Where the removable right wing of a survey drone meets the fuselage, a short fixed root fairs the joint and houses the latch and the electrical socket. Sizes are in mm in the wing's frame: x outboard from the aircraft's centre, y aft from the trailing edge, z up from the chord plane.

- Root face at x 108, matching a wing section of 244 chord, 12% thick; the inner side fits the curved fuselage.
- Two carbon sleeves end at the root face: 18 diameter at y -136, z 8.3, and 12 diameter at y -72, z 7. The second may sit 0.4 fore or aft. Joiner tubes of 16 and 10 diameter slide in them, place the wing and carry its bending across the joint.
- A 5 mm wing pin enters 15.5 at y -179, z 15.1. A sprung plate 4 x 20, centred 8.5 inboard at y -173, catches it and is pressed from above. A 2 x 14 dowel, bonded in from the root face at y -167, z 15.1, keeps the plate in.
- Socket flange 39.2 x 12.5 at y -102, z 9, 5 below the face; screws 33.3 apart.
- Outdoor use; 200 a year.

The tubes take the bending, so this piece needs accurate pockets and a smooth outside more than strength. Sintered PA12 gives the hollow body, latch guide and socket seat in one piece.

The outer walls are 1.2 mm, with solid material round the sleeves, latch and socket. A 12 mm radius blends the wing into the fuselage. It is laid out to end 2.2 mm below the fuselage surface and is then cut off at that surface. The rim is therefore a blunt edge and not a feather that would crumble.

The larger sleeve has a round 18.2 mm hole. The smaller lies in a slot 0.8 mm longer than it is high, so a bonding jig can set the pitch of the two. The pin's bore is 5.6 mm: the tubes place the wing, and a tighter bore would fight them. The latch plate runs in a guide with 0.3 mm of play, over a round seat for its spring.

CAD program (CadQuery, mm):

```python
"""Right stub, in the wing's frame, but with x toward the left wing: the part lies at negative x, its root face at -108."""

import math
import cadquery as cq

GLUE = 0.1
PLY = 3  # plywood of frames, ribs and spars
PRINT_WALL = 1.2  # sintered nylon mouldings
NOSE_Y, TAIL_END_Y = -408, 738
FUSELAGE = [(NOSE_Y, 0, 136, 136), (-390, 40, 109, 162), (-340, 65, 95, 194), (-240, 81, 83, 227), (-100, 86, 77, 246), (40, 85, 78, 249),
            (170, 77, 89, 239), (300, 62, 116, 230), (450, 44, 151, 224), (600, 27, 178, 223), (TAIL_END_Y, 20, 190, 230)]
FULLNESS, ROUND_FROM_Y = 2.4, 600  # the section is a superellipse that turns into a circle at the tail
WING_TE, INCIDENCE = (148, 200), 1.5
WING = cq.Location((0, *WING_TE), (-INCIDENCE, 0, 0))
ROOT_X, TIP_X, ROOT_CHORD, TIP_CHORD = 108, 1020, 244, 161
WING_FOIL = (0.12, 0.04, 1.15)  # NACA 4412: thickness, camber, half the trailing edge
ROOT_BLEND, ROOT_BLEND_SINK = 12, 2.2  # it runs out so far under the paint, which leaves the stub an edge blunt enough to be sintered
BOOM_X = 360
RIB_X = {"inner": 235, "stop": 470, "outer": 580, "aileron": 770, "end": 940}
MAIN_SLEEVE = (-136, 8.3, 18, 16.1, ROOT_X, RIB_X["stop"] - PLY / 2 - GLUE)
REAR_SLEEVE = (-72, 7, 12, 10.1, ROOT_X, BOOM_X - 1)
SLEEVE_FLOAT = 0.8  # the rear sleeves lie in slots: the two mandrels of one bonding jig set the pitch of the sleeves in wings and fuselage
PLUG_Y = -102
PLUG_Z = 9
PLUG_DEPTH = 5
PLUG_FLANGE = (39.2, 12.5, 0.8)
PLUG_SCREWS = 33.3
PLUG_BODY = (27.5, 10.7, 5)
PLUG_PLAY, PLUG_CUP, PLUG_CUP_X = 0.4, (5.5, 4), 8.2  # all round it in a sintered pocket; the solder cups of its power contacts
PLUG_SCREW = (2.9, 9.5)
LATCH_X, LATCH_PLATE, LATCH_HEIGHT, LATCH_STROKE, LATCH_PITCH = -8.5, (4, 20), (-4, 10.5), 1.5, 6
LATCH_NOSE = 15.5
WING_LATCH_BORE = 5.6
LATCH_SPRING = (3.2, 0.4)
LATCH_SEAT = -7.3
DOWEL = (2, 14)
WING_LATCH_Y = -173
LATCH_DEPTH = 9


def block(x, y, z):
    """A box between the given pairs of coordinates."""
    return cq.Workplane(origin=(x[0], y[0], z[0])).box(x[1] - x[0], y[1] - y[0], z[1] - z[0], centered=False)


def about(middle, width):
    return middle - width / 2, middle + width / 2


def rod(d, start, way, length):
    return cq.Workplane(cq.Plane(origin=start, normal=way)).circle(d / 2).extrude(length)


def mouth(d, at, way, depth=0.4):
    """The lead-in of a bore that starts at `at` and runs along `way`."""
    return cq.Solid.makeCone(d / 2 + depth, d / 2 - 0.1, depth + 0.1, cq.Vector(*at), cq.Vector(*way))


def curve(points, periodic=False):
    return cq.Edge.makeSpline([cq.Vector(*p) for p in points], periodic=periodic, parameters=list(range(len(points) + periodic)))


def closed(points):
    return cq.Wire.assembleEdges([curve(points), cq.Edge.makeLine(cq.Vector(*points[-1]), cq.Vector(*points[0]))])


FUSELAGE_LINES = cq.Edge.makeSpline([cq.Vector(*row[1:]) for row in FUSELAGE], parameters=[math.sqrt(row[0] - NOSE_Y) for row in FUSELAGE])


def fuselage_at(y, inset=0.0):
    """Half width, middle, half height and fullness of the section at y, `inset` under the paint."""
    at = lambda v: FUSELAGE_LINES.positionAt(math.sqrt(v - NOSE_Y), mode="parameter").toTuple()
    half, low, high = [v + way * inset * math.hypot(1, (b - a) / 0.1) for v, a, b, way in zip(at(y), at(y - 0.05), at(y + 0.05), (-1, 1, -1))]
    t = min(max((y - ROUND_FROM_Y) / (TAIL_END_Y - ROUND_FROM_Y), 0), 1)
    return half, (low + high) / 2, (high - low) / 2, FULLNESS - (FULLNESS - 2) * t * t * (3 - 2 * t)


def oval(half, mid, tall, n, count=32):
    ways = [(math.sin(2 * math.pi * k / count), -math.cos(2 * math.pi * k / count)) for k in range(count)]
    return [(half * a * (r := (abs(a) ** n + abs(b) ** n) ** (-1 / n)), mid + tall * b * r) for a, b in ways]


def fuselage_points(y, inset=0.0):
    return [(x, y, z) for x, z in oval(*fuselage_at(y, inset))]


def fuselage_stations(y0, y1, count):
    a, b = math.sqrt(y0 - NOSE_Y), math.sqrt(y1 - NOSE_Y)
    return [NOSE_Y + (a + (b - a) * k / (count - 1)) ** 2 for k in range(count)]


def fuselage_body(y0, y1, inset=0.0, count=12):
    return cq.Solid.makeLoft([cq.Wire.assembleEdges([curve(fuselage_points(y, inset), periodic=True)]) for y in fuselage_stations(y0, y1, count)])


def foil_point(share, side, chord, foil, inset=0.0):
    """A point of a NACA four-digit section as (distance behind the nose, height); side 1 is the upper face."""
    thick, camber, edge = foil

    def at(s):
        half = 5 * thick * (0.2969 * s ** 0.5 - 0.126 * s - 0.3516 * s ** 2 + 0.2843 * s ** 3 - 0.1036 * s ** 4)
        line = camber * (1 - ((s - 0.4) / (0.4 if s < 0.4 else 0.6)) ** 2)
        return s * chord, chord * line + side * (chord * half + edge * s)

    (y, z), (y2, z2) = at(share), at(share + 1e-7)
    step = math.hypot(y2 - y, z2 - z)
    return y + inset * side * (z2 - z) / step, z - inset * side * (y2 - y) / step


def foil_points(chord, foil, inset=0.0, end=1.0, count=14):
    """From the upper trailing edge round the nose to the lower one."""
    return [foil_point(end * (1 - math.cos(math.pi / 2 * k / count)), 1 if k >= 0 else -1, chord, foil, inset) for k in range(count, -count - 1, -1)]


def wing_chord(x):
    return ROOT_CHORD + (TIP_CHORD - ROOT_CHORD) * (x - ROOT_X) / (TIP_X - ROOT_X)


def wing_height(x, y, side, inset=0.0):
    return foil_point(1 + y / wing_chord(x), side, wing_chord(x), WING_FOIL, inset)[1]


def wing_points(x, inset=0.0, end=1.0):
    return [(x, y - wing_chord(x), z) for y, z in foil_points(wing_chord(x), WING_FOIL, inset, end)]


def wing_body(x0, x1, inset=0.0, end=1.0):
    return cq.Solid.makeLoft([closed(wing_points(x, inset, end)) for x in (x0, x1)], True)


WING_LATCH = (ROOT_X, WING_LATCH_Y - LATCH_PITCH, round(wing_height(ROOT_X + LATCH_X, WING_LATCH_Y, 1) - LATCH_DEPTH, 1))
WING_SOCKET = (ROOT_X - PLUG_DEPTH, PLUG_Y, PLUG_Z)


def seat_length(tube, play=2 * GLUE):
    return tube[2] + play + SLEEVE_FLOAT * (tube is REAR_SLEEVE)


def tube_seat(tube, play=2 * GLUE, before=1.0, after=GLUE):
    y, z, d, _, x0, x1 = tube
    length, height = seat_length(tube, play), d + play
    seat = cq.Workplane("YZ", origin=(x0 - before, y, z))
    seat = seat.slot2D(length, height) if length > height else seat.circle(height / 2)
    return seat.extrude(x1 - x0 + before + after)


def latch_block():
    return block((LATCH_X - 9.5, 0), (-5.6, LATCH_PLATE[1] - 2.4), (LATCH_SEAT - 1.5, 15))


def latch_room(bore):
    """Guide of the latch plate, seat of its spring, and the bores of the pin and of the dowel that keeps the plate in."""
    return (
        block(about(LATCH_X, LATCH_PLATE[0] + 0.3), about(LATCH_PITCH, LATCH_PLATE[1] + 0.3), (LATCH_HEIGHT[0] - LATCH_STROKE - 0.2, 20))
        .union(rod(LATCH_SPRING[0] + 0.6, (LATCH_X, LATCH_PITCH, LATCH_SEAT), (0, 0, 1), 5))
        .union(rod(bore, (1, 0, 0), (-1, 0, 0), LATCH_NOSE + 5))
        .union(mouth(bore, (0, 0, 0), (-1, 0, 0)))
        .union(rod(DOWEL[0] + GLUE, (1, 2 * LATCH_PITCH, 0), (-1, 0, 0), DOWEL[1] + 1.5))
    )


def pocket(width, height, radius, depth):
    """A block with rounded corners on the plane of the socket."""
    outline = cq.Sketch().rect(width, height).vertices().fillet(radius)
    return cq.Workplane("YZ", origin=WING_SOCKET).placeSketch(outline).extrude(depth)


def plug_room(depth):
    """For a 7W2 plug whose flange lies `depth` under the root face."""
    flange = pocket(PLUG_FLANGE[0] + 3 * PLUG_PLAY, PLUG_FLANGE[1] + 2 * PLUG_PLAY, 1, depth + 1)
    body = pocket(PLUG_BODY[0] + 2 * PLUG_PLAY, PLUG_BODY[1] + 2 * PLUG_PLAY, 2, -PLUG_BODY[2] - PLUG_PLAY)
    # narrower round the cups, which leaves the screws a full wall
    cups = pocket(2 * PLUG_CUP_X + PLUG_CUP[0] + 2, PLUG_BODY[1], 2, -12)
    screws = (
        cq.Workplane("YZ", origin=WING_SOCKET)
        .pushPoints([(side * PLUG_SCREWS / 2, 0) for side in (1, -1)])
        .circle(2.3 / 2)
        .extrude(-(PLUG_SCREW[1] - 0.2))
    )
    return flange.union(body).union(cups).union(screws)


def blended(hull, roots, radius):
    """A piece of the fuselage with the root of the wing blended into it; its trailing edge stays sharp."""
    return (
        cq.Workplane(obj=hull)
        .union(cq.Workplane(obj=roots))
        .edges()
        .filter(lambda edge: edge.Length() > radius and 50 < edge.Center().x < ROOT_X - 1 and edge.Center().y < -1)
        .fillet(radius)
    )


def make_left_stub():
    """The root of the wing, bonded to the fuselage: it carries the latch and the socket."""
    room = cq.Workplane(obj=wing_body(40, ROOT_X - 2, PRINT_WALL, 0.93))
    for sleeve in (MAIN_SLEEVE, REAR_SLEEVE):
        room = room.cut(tube_seat(sleeve, 3, 80))
    room = room.cut(latch_block().translate(WING_LATCH))
    room = room.cut(block((ROOT_X - PLUG_DEPTH - PLUG_SCREW[1] - 1, ROOT_X), about(PLUG_Y, PLUG_FLANGE[0] + 4), about(PLUG_Z, PLUG_FLANGE[1] + 3.5)))

    to_wing = WING.inverse
    stub = blended(fuselage_body(-129, 179, ROOT_BLEND_SINK, 10).moved(to_wing), wing_body(50, ROOT_X), ROOT_BLEND)
    stub = stub.cut(cq.Workplane(obj=fuselage_body(-130, 180, -GLUE, 10).moved(to_wing)))
    stub = stub.cut(room)
    for sleeve in (MAIN_SLEEVE, REAR_SLEEVE):
        stub = stub.cut(tube_seat(sleeve, 2 * GLUE, 80))
        stub = stub.cut(mouth(seat_length(sleeve), (ROOT_X, *sleeve[:2]), (-1, 0, 0)))
    return stub.cut(latch_room(WING_LATCH_BORE).translate(WING_LATCH)).cut(plug_room(PLUG_DEPTH))


part = make_left_stub()

result = part.mirror("YZ")
```
